Plate holders on a pipetting machine need a common floor that fixes where each one stands. It lies on the machined top of a cast base. Origin at the machine's centre, x right, y back, mm.
- Twelve places: x = -261, -111, 39, 189; y = -163, -62, 39.
- Each holder drops over two 3 mm dowels at (-12, -50.5) and (12, 50.5) from its place's centre. M4 x 6 screws hold its 1.5 mm sheet at (0, ±50.5); neighbouring rows share a screw. Under each screw the base has a recess for the tip, 5.5 across and 1.5 deep.
- Tips must meet well centres within 0.5 at every place.
- Pressing on tips loads one place with 600 N downward.
- The base has M5 threads at x = -290 and 206, y = -225 and 116.
- Accessory holes in the base limit the floor at x = -349, y = -271 and y = 153. A stop button's 46 mm collar is centred at (275, -248). The base's waste opening spans x = -367.5 to -334.5 and y = -102 to 20. The 16 mm plug over a levelling foot is centred at (-350, -185).
- Wiped with 70% ethanol; plates and holders slide on and off.
- 150 a year.

What matters here is where the holes are. The deck is milled from 4 mm aluminium 6061-T6 plate with all its holes made in one set-up, so the twelve places share one zero. Hard anodising takes the wear and the ethanol. The dowel holes and threads are plugged meanwhile, as the coat would narrow a hole by 0.025 to 0.05, more than the press fit's 0.02.

The base supports the plate from below, so the 600 N passes straight through it and 4 mm is enough. That thickness also gives the dowels 4 mm of press length and the M4 screws 4 mm of thread.

Rows are 101 apart, and the holders meet halfway. Four lines of holes therefore serve three rows: 16 threads, and 32 dowel holes of 2.98 for a press fit on 3 mm dowels.

Four notches, open to the edge, halve the thickness under the M5 button heads. The heads then stand 0.75 above the deck instead of 2.75.

The outline is 591 x 355 and passes clear of the stop button's collar. Its left edge lies at x = -334, 0.5 clear of the waste opening and 8 clear of the foot's plug. At x = -342 it would cover 7.5 of the opening's 33 mm and touch the plug.

The part in build123d (millimetres):

```python
"""Deck. Heights count from the bench, so its underside lies at z = 56."""

import math
from build123d import *

UP, DOWN, FRONT, BACK, RIGHT, LEFT = Rot(0, 0, 0), Rot(180, 0, 0), Rot(90, 0, 0), Rot(-90, 0, 0), Rot(0, 90, 0), Rot(0, -90, 0)
ABOVE, BELOW = (Align.CENTER, Align.CENTER, Align.MIN), (Align.CENTER, Align.CENTER, Align.MAX)
CUT = Mode.SUBTRACT


def row(pitch, count=2, middle=0):
    return [middle + pitch * (k - (count - 1) / 2) for k in range(count)]


def grid(xs, ys, zs, face=UP, frame=UP):
    """A place at each x, y and z (one size or several), looking the way of face."""
    xs, ys, zs = (v if isinstance(v, (list, tuple)) else [v] for v in (xs, ys, zs))
    return [frame * Pos(x, y, z) * face for x in xs for y in ys for z in zs]


HEIGHT = 648
BASE_TOP = 56
FRAME_Z = 597
BASE_SKIN = 8
FRAME_T = 10
CAP_WALL = 3
FRAME_TOP = FRAME_Z + FRAME_T
POST_FACE = 52
SHEET = 1.5
BRACKET_T = 2
DIAGONAL = Rot(0, 0, 45)
DECK_X, DECK_Y, DECK_T = (-334, 257), (-232, 123), 4  # the left edge clears the waste opening
PLACE_X, PLACE_PITCH, DOWEL_X = row(150, 4, -36), 101, 12
HEAD_Y = -62
PLACE_EDGES, DOWEL_SEAT = row(PLACE_PITCH, 4, HEAD_Y), 2.98  # press fit
LOCATOR_T = 1.5
LEAF_X = (22.5, 40)
LEAF_T = 0.5
LEAF_WASHER_T = 0.3
STRIPPER_Z = 208
BLOCK_Z = 212
BLOCK_TOP = 234
SEAL_TOP = 240
PISTON_HEAD = 5
ASPIRATE, BLOW_OUT, EJECT = 16, 2, 13  # 16 of stroke draws 28 microlitres; the stripper runs down to the nozzles' ends
PISTON_Z = SEAL_TOP + EJECT + BLOW_OUT
DRIVE_Z, DRIVE_TOP, NUT_L, PLATE = PISTON_Z + PISTON_HEAD, PISTON_Z + 31, 18, 10
MOTOR_PLATE_Z = DRIVE_TOP + NUT_L + ASPIRATE
BLOCK_Y = (-45, 48)
STRIPPER_COLUMNS = grid(row(118), row(54), 0)
GRIPPER_X = -150
SLIDE_Y, SLIDE_TOP, MAST_X, MAST_Y, MAST_TOP = (48, 56), 390, (-195.3, 84.3), (72, 90), 490.3
SLIDE_SCREW_X = row(118) + row(44)
NECK_X = -39
LEG_X, LEG_Z = (-190.3, -96), 148.7  # the mast's leg closes the gripper housing at the rear
OVERRUN = 2
LIFT_Y = 38
SHELF_Z = SLIDE_TOP + PLATE + NUT_L + OVERRUN
COVER_WALL = 2.5
COVER_SCREW_Y = 78
JAW_BASE_Z = 234
JAW_X = (-14, 40)
JAW_Z = 219.25
JAW_T = 9.5
JAW_RUNNER_Y = 25
FINGER_T = 2.5
RAILS = {20: (17.5, 60, 6, 9.5, 8.5), 15: (10, 40, 3.5, 6, 4.5), 9: (6.5, 20, 3.5, 6, 3.5)}  # width: height, pitch, hole, counterbore, its depth
RUNNERS = {20: (77.5, 44, 4.6, 30, 36, 32, 5, 6), 15: (58.8, 32, 4, 16, 25, 25, 3, 4), 9: (28.9, 20, 2, 10, 10, 15, 3, 3)}  # length, width, gap, top, pitches, thread, depth
MOTORS = {23: (56.4, 56, 47.14, 38.1), 17: (42.3, 48, 31, 22)}  # NEMA size: side, length, screw pitch, pilot
END_STOP = 10
TIE_ARM = 9
BELT_T = 1.2
CHAIN_R = 28
CHAIN_H = 15
CHAIN_END = 20
X_CENTRES = 672
Y_CENTRES = 390
BEAM_Y = (58, 78)
BEAM_Z = (491, 567)
X_RAIL_Z = 553
X_BELT_Z = 519
FOOT_T = 30
Y_MOTOR_Y = 225
MOTOR_BLOCK_H = 35
SPACER_L = 8
IDLER_L = 13
X_IDLER = Pos(-X_CENTRES / 2, BEAM_Y[0], X_BELT_Z) * FRONT
Y_IDLER = Pos(0, Y_MOTOR_Y - Y_CENTRES, FRAME_Z) * Rot(0, 0, 90) * DOWN
CLAMP_T = 12
ARM_L = 110
ARMS = grid(row(716), BEAM_Y[0], 511, FRONT)
ANCHOR_X, Y_CHAIN_Y, CHAIN_SPAN = 278, -88, 2 * CHAIN_R + CHAIN_H + 1
TOWER_X = ANCHOR_X - CHAIN_SPAN
TRAY_X = (-270, 25)
BOARD_T = 1.6
CAP_PILLARS = grid(row(310, 3), row(200), HEIGHT - CAP_WALL)
CAP, BUTTON, SUNK, PAN, THUMB = "ISO4762 M", "ISO7380 M", "ISO10642 M", "ISO7045 M", "thumb screw M"
CLEARANCE, COUNTERBORE = {2: 2.2, 3: 3.4, 4: 4.5, 5: 5.5, 6: 6.6}, {3: 6.5, 4: 8, 5: 10, 6: 11}
SCREWS = {
    "Post screw": (CAP, 6, 25, BASE_SKIN - 1, grid(43.5, row(32), BASE_TOP, DOWN, DIAGONAL)),
    "Frame screw": (CAP, 6, 25, FRAME_T, grid(43.5, row(32), FRAME_Z, UP, DIAGONAL)),
    "Strip screw": (BUTTON, 3, 6, SHEET, grid(POST_FACE - SHEET, row(18), row(200, 3, 275), RIGHT, DIAGONAL)),
    "Fascia screw": (BUTTON, 4, 10, SHEET, grid(row(170, 3), 10.5, FRAME_Z, DOWN)),
    "Cap screw": (SUNK, 3, 8, CAP_WALL, CAP_PILLARS),
    "Deck screw": (BUTTON, 5, 10, DECK_T / 2, grid((-290, 206), (-225, 116), BASE_TOP)),
    "Locator screw": (BUTTON, 4, 6, LOCATOR_T, grid(0, row(PLACE_PITCH), 0)),
    "Leaf screw": (PAN, 2, 2, LEAF_T + LEAF_WASHER_T, grid(row(10, 2, sum(LEAF_X) / 2), 52, LOCATOR_T)),  # the washer keeps its tip off the deck
    "X rail screw": (CAP, 5, 20, 9, grid(row(RAILS[20][1], 12), 0, 0)),
    "Y rail screw": (CAP, 5, 18, 9, grid(row(RAILS[20][1], 5), 0, 0)),
    "Lift rail screw": (CAP, 3, 12, 5.5, grid(row(RAILS[15][1], 5), 0, 0)),
    "Jaw rail screw": (CAP, 3, 10, 3, grid(row(RAILS[9][1], 5), 0, 0)),
    "X runner screw": (CAP, 5, 18, 12.8, grid(*map(row, RUNNERS[20][4:6]), RUNNERS[20][3])),
    "Y runner screw": (CAP, 5, 35, FOOT_T, grid(*map(row, RUNNERS[20][4:6]), RUNNERS[20][3])),
    "Lift runner screw": (CAP, 3, 8, 4.5, grid(*map(row, RUNNERS[15][4:6]), RUNNERS[15][3])),
    "Jaw runner screw": (CAP, 3, 12, JAW_T, grid(*map(row, RUNNERS[9][4:6]), RUNNERS[9][3])),
    "Beam screw": (CAP, 6, 25, 13.5, grid(0, BEAM_Y[1], (544, 558), FRONT)),
    "Motor screw": (CAP, 4, 10, 5, grid(row(MOTORS[23][2]), row(MOTORS[23][2]), 0, DOWN)),
    "Jaw motor screw": (CAP, 3, 10, 6, grid(row(MOTORS[17][2]), row(MOTORS[17][2]), 0)),
    "Motor block screw": (CAP, 5, 12, 4.5, grid(0, row(43), MOTOR_BLOCK_H)),
    "X idler screw": (CAP, 5, 50, SPACER_L + IDLER_L, [X_IDLER]),
    "Y idler screw": (CAP, 5, 40, SPACER_L + IDLER_L, [Y_IDLER]),
    "Clamp screw": (CAP, 3, 30, 24, grid(row(8), CLAMP_T / 2, 0)),
    "Belt screw": (CAP, 3, 20, CLAMP_T + BELT_T, grid(row(21), -BELT_T, (7, 24), BACK)),
    "Trough screw": (BUTTON, 5, 10, BRACKET_T, [p * Pos(0, 0, ARM_L) for p in ARMS]),
    "Chain screw": (BUTTON, 3, 5, 2.5, grid(-CHAIN_END / 2, row(8), 0)),
    "Anchor screw": (BUTTON, 4, 10, BRACKET_T, grid(ANCHOR_X + 14, row(18, 2, Y_CHAIN_Y + 18), FRAME_TOP)),
    "Tower screw": (BUTTON, 4, 10, BRACKET_T, grid(row(12, 2, TOWER_X - 20), sum(BEAM_Y) / 2, BEAM_Z[1])),
    "Tow bracket screw": (BUTTON, 4, 10, BRACKET_T, grid(NECK_X, MAST_Y[0], row(12, 2, X_RAIL_Z), FRONT)),
    "End stop screw": (BUTTON, 5, 16, END_STOP + 1, [UP]),
    "Shelf screw": (CAP, 5, 30, MAST_Y[1] - MAST_Y[0], grid((-177, -153, -60, 40), MAST_Y[0], SHELF_Z + PLATE / 2, BACK)),
    "Nut screw": (CAP, 3, 10, 4, [Rot(0, 0, a) * Pos(10, 0) for a in range(45, 360, 90)]),
    "Nut bracket screw": (CAP, 4, 20, PLATE, grid(row(34), sum(SLIDE_Y) / 2 - LIFT_Y, -PLATE)),
    "Block screw": (CAP, 4, 12, 3.6, grid(SLIDE_SCREW_X, SLIDE_Y[0], (BLOCK_Z + 6, BLOCK_TOP - 6), BACK)),
    "Motor plate screw": (CAP, 4, 12, 3.6, grid(SLIDE_SCREW_X, SLIDE_Y[0], MOTOR_PLATE_Z + PLATE / 2, BACK)),
    "Seal plate screw": (CAP, 3, 8, 2.5, grid(row(30, 4), row(80), BLOCK_TOP)),
    "Piston plate screw": (CAP, 3, 12, 7.5, grid(row(120), row(74), DRIVE_Z) + grid(row(50), row(79), DRIVE_Z)),
    "Stripper screw": (SUNK, 3, 10, BLOCK_Z - STRIPPER_Z, [p * Pos(0, 0, BLOCK_Z) * DOWN for p in STRIPPER_COLUMNS]),
    "Housing screw": (BUTTON, 3, 8, COVER_WALL, grid(row(80), BLOCK_Y[0], MOTOR_PLATE_Z + PLATE / 2, FRONT)),
    "Thumb screw": (THUMB, 3, 8, COVER_WALL, grid(9, BLOCK_Y[0], 226, FRONT)),
    "Jaw base screw": (CAP, 4, 16, 8, grid((-26, 30), SLIDE_Y[0], JAW_BASE_Z + PLATE / 2, BACK)),
    "Finger screw": (SUNK, 3, 8, FINGER_T, grid(row(9), JAW_Z, 0)),
    "Spring screw": (CAP, 3, 16, 9, grid(JAW_X[0], JAW_RUNNER_Y, 0, LEFT)),
    "Shell screw": (SUNK, 3, 8, COVER_WALL + 0.2, grid((-29, 40), COVER_SCREW_Y, LEG_Z, DOWN) + grid(MAST_X[0] - GRIPPER_X, COVER_SCREW_Y, 476, LEFT) + grid(50, COVER_SCREW_Y, MAST_TOP)),
    "Cover screw": (SUNK, 3, 8, COVER_WALL + 0.2, grid(MAST_X[1], COVER_SCREW_Y, (275, 470), RIGHT) + grid(16, COVER_SCREW_Y, MAST_TOP)),
    "Panel screw": (SUNK, 3, 8, COVER_WALL + 0.2, grid(LEG_X[0] - GRIPPER_X, COVER_SCREW_Y, (185, 300), LEFT) + grid(MAST_X[0] - GRIPPER_X, COVER_SCREW_Y, 448, LEFT)),
    "Tray screw": (BUTTON, 4, 10, BRACKET_T, grid((TRAY_X[0] + 8, TRAY_X[1] - 8), (133, 250), FRAME_TOP)),
    "Supply screw": (BUTTON, 3, 4, BRACKET_T, grid(row(117), row(77), 0, DOWN)),  # the supply takes 2 of screw at most
    "Board screw": (BUTTON, 3, 6, BOARD_T, [UP]),
    "Mount screw": (BUTTON, 3, 6, 2, grid(TIE_ARM, 0, 0)),
    "Short mount screw": (BUTTON, 3, 5, 2, grid(TIE_ARM, 0, 0)),  # its thread is blind in the base's skin
}


def slab(xs, ys, zs, radius=0, mode=Mode.ADD):
    """A block between these sizes, with its upright corners rounded."""
    with BuildSketch(Plane.XY.offset(zs[0])) as plan:
        with Locations((sum(xs) / 2, sum(ys) / 2)):
            Rectangle(xs[1] - xs[0], ys[1] - ys[0])
        if radius:
            fillet(plan.vertices(), radius)
    extrude(plan.sketch, zs[1] - zs[0], mode=mode)


def holes(places, d, z0, z1):
    with Locations([p * Pos(0, 0, z0) for p in places]):
        Cylinder(d / 2, z1 - z0, align=ABOVE, mode=CUT)


def spots(screw, frames=(UP,)):
    return [frame * p for frame in frames for p in SCREWS[screw][4]]


def cleared(screw, frames=(UP,), sink=0):
    standard, d, _, grip, _ = SCREWS[screw]
    holes(spots(screw, frames), CLEARANCE[d], 0, grip)
    if sink:
        holes(spots(screw, frames), COUNTERBORE[d], grip, grip + sink)
    if standard == SUNK:
        with Locations([p * Pos(0, 0, grip) for p in spots(screw, frames)]):
            Cone(0, 1.12 * d, 1.12 * d, align=BELOW, mode=CUT)


top = BASE_TOP + DECK_T
with BuildPart() as deck:
    slab(DECK_X, DECK_Y, (BASE_TOP, top), 4)
    for x, y, _ in (p.position for p in spots("Deck screw")):  # notches for the screw heads, open to the edge
        slab(row(11, 2, x), row(25, 2, y + math.copysign(7, y)), (top - DECK_T / 2, top), 5, CUT)
    cleared("Deck screw")
    holes(grid(PLACE_X, PLACE_EDGES, 0), 4, BASE_TOP, top)
    holes(grid([x + s for x in PLACE_X for s in row(2 * DOWEL_X)], PLACE_EDGES, 0), DOWEL_SEAT, BASE_TOP, top)

result = deck.part
```
